A cable chain rolls out and back along the middle of a 3 m robot track. Two trays, end to end, carry its lower run. Only the far one also holds the chain's fixed end and a cable outlet bracket.

Datum: the track's middle, y outward. Each tray serves y 0 to 1,490.
- Room: 200 wide between two beams. Carriage parts pass 49 above the tray's underside.
- Supports: cross members at y 145, 545, 945 and 1,345, each with M4 threads 75 to either side of the middle. They are welded, so allow for scatter.
- Chain: 118 wide. Its end is held by two M5 screws from above at y 268, 41 to either side.
- Outlet bracket: the same pair at y 1,468.
- Nothing can be reached from below once the tray is in.
- Indoors, dust. 120 a year.

The load is only a plastic chain and its cables, so thin sheet will do if it stays flat over the 400 between supports. I take 2 mm DC01 and fold up a 20 mm rim on each side. The rims stiffen the span and keep the chain from wandering onto the beams. At 196 over the rims it drops in with 2 to spare on each side.

The eight fixing holes are 5.5 for M4 screws, which gives 0.75 each way for the scatter of the welded supports.

The M5 screws come from above with no way to hold a nut, so the four holes at ±41 are 6.4, for self-clinching nuts pressed in from below beforehand. Both trays get all the holes. The near one leaves four empty, and in return one laser program and one folding set-up make all 120.

CAD program (build123d, mm):

```python
"""Chain tray. y = 0 is its own middle, 745 out from the track's; z = 0 is its underside."""

from collections import namedtuple
from build123d import *

TRAY_W, TRAY_L, TRAY_T, TRAY_RIM, TRAY_SCREW_X, TRAY_SCREW_YS = 196, 1490, 2, 20, 75, (-600, -200, 200, 600)  # in two lengths
OUTLET_Y = 1440
CLINCH_SHANK = (6.4, 0.9)
CHAIN_SCREW_X = 41
CHAIN_FIXED_Y = 280  # its anchor on the tray
DOWN = (Align.CENTER, Align.CENTER, Align.MAX)
WAYS = {"+X": Vector(1, 0, 0), "-X": Vector(-1, 0, 0), "+Y": Vector(0, 1, 0), "-Y": Vector(0, -1, 0), "+Z": Vector(0, 0, 1), "-Z": Vector(0, 0, -1)}
PITCH = {3: 0.5, 4: 0.7, 5: 0.8, 6: 1, 8: 1.25, 10: 1.5, 12: 1.75, 16: 2}
CLEAR = {3: 3.4, 4: 4.5, 5: 5.5, 6: 6.6, 8: 9, 10: 11, 12: 13.5, 16: 16.5}
Holes = namedtuple("Holes", "kind d depth way points pitch", defaults=[None])
LEAD_IN = 0.5


def mouths(holes, lift=0):
    """A place over each hole, with z pointing out of it."""
    return [Plane(Vector(p) + WAYS[holes.way] * lift, z_dir=WAYS[holes.way]).location for p in holes.points]


def cut_holes(patterns):
    """Takes the patterns out of the part that is being built."""
    for holes in patterns:
        r, pitch = holes.d / 2, holes.pitch or PITCH.get(holes.d)
        with Locations(*mouths(holes)):
            Cylinder(r, holes.depth, align=DOWN, mode=Mode.SUBTRACT)
            if holes.kind == "tap":
                Cylinder(r - pitch / 2, holes.depth + 3 * pitch, align=DOWN, mode=Mode.SUBTRACT)
            if holes.kind == "pin":
                Cylinder(r - 0.1, holes.depth + 1, align=DOWN, mode=Mode.SUBTRACT)
            if holes.kind == "seat":
                Cone(r, r + LEAD_IN, LEAD_IN, align=DOWN, mode=Mode.SUBTRACT)


Strip = namedtuple("Strip", "line t length")
TRAY = Strip([(s * (TRAY_W - TRAY_T) / 2, z) for s, z in ((-1, TRAY_RIM), (-1, TRAY_T / 2), (1, TRAY_T / 2), (1, TRAY_RIM))], TRAY_T, TRAY_L)
TRAY_HOLES = [
    Holes("drill", CLEAR[5], TRAY_T, "+Z", [(s * TRAY_SCREW_X, y, TRAY_T) for y in TRAY_SCREW_YS for s in (-1, 1)]),
    Holes("drill", CLINCH_SHANK[0], TRAY_T, "+Z", [(s * CHAIN_SCREW_X, y - TRAY_L / 2, TRAY_T) for y in (CHAIN_FIXED_Y - 12, OUTLET_Y + 28) for s in (-1, 1)]),
]
strip = TRAY
holes = TRAY_HOLES

with BuildPart() as sheet:
    with BuildSketch(Plane.XZ):
        with BuildLine():
            FilletPolyline(*strip.line, radius=1.5 * strip.t)
        trace(line_width=strip.t)
    extrude(amount=strip.length / 2, both=True)
    cut_holes(holes)

result = sheet.part
```
